This panel closes one side of a hexagonal satellite and carries solar cells on its outer face. Five a year are needed. Measure x from the panel's centreline and y from the body's upper end.

1. It covers the body's full 550 mm. The neighbouring panels' inner faces meet its own at x = ±111.4 mm.
2. It rests on two posts, on strips 16 mm wide centred at x = ±103.35 mm. Each has M4 threads at y = 40, 134, 228, 322, 416 and 510 mm. The end decks' 10 mm edges also bear on it.
3. The cells and their insulation need a flat outer area of 190 × 534 mm.
4. The cell wires pass inward at (62, 275), through a 4 mm bore sleeve. A 12 × 9 mm connector is bonded behind.
5. Mass without cells: at most 1.2 kg.
6. It works in vacuum and must survive 60 g at launch with 0.2 kg of cells on it.

A plain 6 mm aluminium plate of this size weighs 2 kg. I keep the 6 mm for stiffness and mill the inner side away, so the outer face stays flat for the cells.

There are 26 pockets of 58 × 55 mm, 4.2 mm deep. They leave a 1.8 mm skin and 4 mm ribs, and bring the plate to about 1.05 kg. Their 5.5 mm corners suit an ordinary end mill. The grid has room for a 27th pocket, but that place stays solid for the wire hole and the bonded connector.

The pockets stop 20 mm from the long edges and 11.5 mm from the ends, so posts and end decks bear on full thickness. The width is 222 mm, just inside the corner where the neighbours meet.

At 60 g the panel and cells pull with about 740 N, or 61 N on each of twelve M4 screws. The material is 6061-T6, pocketed from one side and then turned over to break the outer edge.

The part in FreeCAD (millimetres):

```python
"""Side panel."""

import FreeCAD as App
import Part
from FreeCAD import Vector
from math import cos, radians

CLEAR = {2.5: 2.9, 3: 3.4, 4: 4.5, 5: 5.5, 8: 9}
BODY_L = 550
INNER = 193  # from the axis to the panels' inner faces
POST_AF = 28
POST_R = (INNER - POST_AF / 2) / cos(radians(30))
RIB = 4
POCKET_R = 5.5
PANEL_W = 222
PANEL_T = 6
SCREW_X = POST_R / 2
SCREW_YS = [BODY_L / 2 + 94 * (k - 2.5) for k in range(6)]
BAY_W, BAY_L, BAY_DEPTH = 58, 55, 4.2
WIRE_D = 5
SIDE_WIRE = (BAY_W + RIB, BODY_L / 2)


def drill(points, d, depth):
    return [Part.makeCylinder(d / 2, depth, Vector(x, y, 0)) for x, y in points]


def panel_screws(length):
    return [(side * SCREW_X, y) for y in SCREW_YS if y < length for side in (-1, 1)]


def pocket():
    box = Part.makeBox(BAY_W, BAY_L, BAY_DEPTH, Vector(-BAY_W / 2, -BAY_L / 2, 0))
    corners = [e for e in box.Edges if abs(e.BoundBox.ZLength - BAY_DEPTH) < 0.01]
    return box.makeFillet(POCKET_R, corners)


def panel(length, wire):
    bays = [((BAY_W + RIB) * i, BODY_L / 2 + (BAY_L + RIB) * j) for i in (-1, 0, 1) for j in range(-4, 5)]
    part = Part.makeBox(PANEL_W, length, PANEL_T, Vector(-PANEL_W / 2, 0, 0))
    bay = pocket()
    cuts = [bay.translated(Vector(x, y, 0)) for x, y in bays if y + BAY_L / 2 < length and (x, y) != wire]
    cuts += drill(panel_screws(length), CLEAR[4], PANEL_T)
    cuts += drill([wire], WIRE_D, PANEL_T)
    return part.cut(cuts)


result = panel(BODY_L, SIDE_WIRE)
Part.show(result)
```
